Design a folding propeller blade for a drone rotor that turns anticlockwise seen from its thrust side. Two blades make a rotor of 305 mm radius; the rotor must give 72 N at 5,200 rpm and survive 5,500.

The blade turns on an 8 mm bush, 26 mm from the shaft, and swings 97° each way. The hub leaves 7.2 mm of height for it there, including play. The hub's middle block begins 14 mm inboard of the bush's axis.

An O-ring, 14 × 2 mm, lies round the bush between blade and hub floor. Squeezed by 15 to 20 %, it gives the friction that keeps a folded blade still. Expect about 1,560 N of outward pull at top speed. Blades must weigh alike, since each rotor takes a pair matched to 0.1 g and is then balanced by itself. They meet rain, sun and grit. 800 a year, plus spares.

Twisted, thin and needed alike by the hundred, this blade is a moulding. Glass-filled nylon, PA6-GF30, carries the pull.

The eye is 25 mm across and 7 mm thick, leaving 0.2 mm of play. Solid, it would be a thick lump beside a thin blade, so it is cored from both faces to a 4.1 mm web between a boss and a rim. The net section at the 8.2 mm hole is about 102 mm²: 1,560 / 102 = 15 MPa on average, with an estimated 55 MPa at the hole's edge.

The O-ring sits on the 14.2 mm boss. From web to hub floor it has 1.65 mm, a squeeze of 18 %. A small flat on the eye's inboard side takes the gate.

The blade reaches 279 mm from its pivot. Its chord is widest, 51 mm, between 56 and 85 mm out, and falls to 11 mm at the tip; pitch falls from 17° to 7°. The trailing edge is 0.9 mm thick so that it fills.

The model, in FreeCAD:

```python
"""Blade CCW."""

import math

import FreeCAD as App
import Part
from FreeCAD import Vector

EYE_D = 25
EYE_T = 7
EYE_DRAFT = 1
EYE_NECK = (10, 20)
BUSH_D = 8
EYE_BOSS_D = 14.2
GROOVE_W = 2.7
EYE_WEB = 4.1
GATE_FLAT = 0.3 - EYE_D / 2
BLADE = (
    (14, 11, 0, 21, 0, 4.5), (26, 12.5, 0.8, 26, 6, 4.5), (40, 15, 3.1, 38, 14, 4.4), (56, 18, 5, 51, 17, 4.2),
    (85, 19.5, 5.8, 51, 15, 3.7), (120, 19.5, 6.2, 47, 12.5, 3.1), (160, 18, 6.6, 42, 10.5, 2.6), (200, 15.5, 6.6, 36, 9, 2.2),
    (235, 12, 5.8, 30, 8, 1.9), (258, 8, 4.6, 25, 7, 1.7), (272, 2.5, 3.2, 18, 7, 1.5), (279, -4, 1.8, 11, 7, 1.3),
)
TRAILING_EDGE = 0.9


def even(rows, count):
    """Rows at even steps of their first column, on curves that pass through the given ones without overshoot."""
    rates = [[(v - u) / (b[0] - a[0]) for u, v in zip(a, b)] for a, b in zip(rows, rows[1:])]
    slopes = [rates[0], *([2 * p * q / (p + q) if p * q > 0 else 0 for p, q in zip(a, b)] for a, b in zip(rates, rates[1:])), rates[-1]]
    out = []
    for i in range(count):
        at = rows[0][0] + (rows[-1][0] - rows[0][0]) * i / (count - 1)
        k = max(j for j in range(len(rows) - 1) if rows[j][0] <= at)
        h = rows[k + 1][0] - rows[k][0]
        t = (at - rows[k][0]) / h
        out.append([(1 + 2 * t) * (1 - t) ** 2 * a + t * (1 - t) ** 2 * h * p + t * t * (3 - 2 * t) * b + t * t * (t - 1) * h * q for a, b, p, q in zip(rows[k], rows[k + 1], slopes[k], slopes[k + 1])])
    return out


def camber_of(chord, pitch):
    """3 % of the chord; the root's first section is symmetric."""
    return 0.03 * chord * min(pitch / 7, 1)


def aerofoil(x, lead_y, lead_z, chord, pitch, thickness):
    """A cambered section with a round nose and a blunt trailing edge."""
    camber, turn = camber_of(chord, pitch), math.radians(pitch)

    def point(u, side):
        half = thickness / 2 * 2.5 * math.sqrt(u) * (1 - u) * (1 - 0.15 * u) + TRAILING_EDGE / 2 * u
        along, up = u * chord, 4 * camber * u * (1 - u) + side * half
        return Vector(x, lead_y - along * math.cos(turn), lead_z - along * math.sin(turn) + up)

    steps = [k / 6 for k in range(6, -7, -1)]
    points = [point(s * s, math.copysign(1, s)) for s in steps]
    curve = Part.BSplineCurve()
    curve.interpolate(Points=points, Parameters=[float(k) for k in range(13)])
    return Part.Wire([curve.toShape(), Part.LineSegment(points[-1], points[0]).toShape()])


def eye_section(z):
    """The eye's outline at a height, drawn in by the draft on both sides of the parting plane."""
    inset = abs(z) * math.tan(math.radians(EYE_DRAFT))
    r, flat, end = EYE_D / 2 - inset, GATE_FLAT + inset, EYE_NECK[1] - inset
    y, m = math.sqrt(r * r - flat * flat), r * math.sqrt(0.5)
    edges = [
        Part.LineSegment(Vector(0, -r, z), Vector(end, -r, z)),
        Part.LineSegment(Vector(end, -r, z), Vector(end, r, z)),
        Part.LineSegment(Vector(end, r, z), Vector(0, r, z)),
        Part.Arc(Vector(0, r, z), Vector(-m, m, z), Vector(flat, y, z)),
        Part.LineSegment(Vector(flat, y, z), Vector(flat, -y, z)),
        Part.Arc(Vector(flat, -y, z), Vector(-m, -m, z), Vector(0, -r, z)),
    ]
    return Part.Wire([e.toShape() for e in edges])


def make_groove():
    """The upper recess between the boss and the rim, open at the neck's end."""
    rim, end, z = EYE_BOSS_D / 2 + GROOVE_W, EYE_NECK[1], EYE_WEB / 2
    edges = [
        Part.LineSegment(Vector(0, -rim, z), Vector(end, -rim, z)),
        Part.LineSegment(Vector(end, -rim, z), Vector(end, rim, z)),
        Part.LineSegment(Vector(end, rim, z), Vector(0, rim, z)),
        Part.Arc(Vector(0, rim, z), Vector(-rim, 0, z), Vector(0, -rim, z)),
    ]
    groove = Part.Face(Part.Wire([e.toShape() for e in edges])).extrude(Vector(0, 0, EYE_T))
    return groove.cut(Part.makeCylinder(EYE_BOSS_D / 2, EYE_T, Vector(0, 0, z)))


def make_blade_ccw():
    """The eye is a boss and a rim on a web, like a connecting rod's; the rim runs out along the neck."""
    wing = Part.makeLoft([aerofoil(*row) for row in even(BLADE, 23)], True, False, False, 8)
    start, end = EYE_NECK
    eye = Part.makeLoft([eye_section(z) for z in (-EYE_T / 2, 0, EYE_T / 2)], True, True)
    side = [(-EYE_D, -EYE_T / 2), (start, -EYE_T / 2), (end, -EYE_WEB / 2), (end, EYE_WEB / 2), (start, EYE_T / 2), (-EYE_D, EYE_T / 2)]
    outline = Part.makePolygon([Vector(x, -EYE_D, z) for x, z in side + side[:1]])
    neck = Part.Face(outline).extrude(Vector(0, 2 * EYE_D, 0))
    part = eye.common(neck).fuse(wing).removeSplitter()
    groove = make_groove()
    part = part.cut(groove).cut(groove.mirror(Vector(0, 0, 0), Vector(0, 0, 1)))
    part = part.cut(Part.makeCylinder((BUSH_D + 0.2) / 2, 2 * EYE_T, Vector(0, 0, -EYE_T)))
    return part.removeSplitter()


result = make_blade_ccw()
Part.show(result)
```
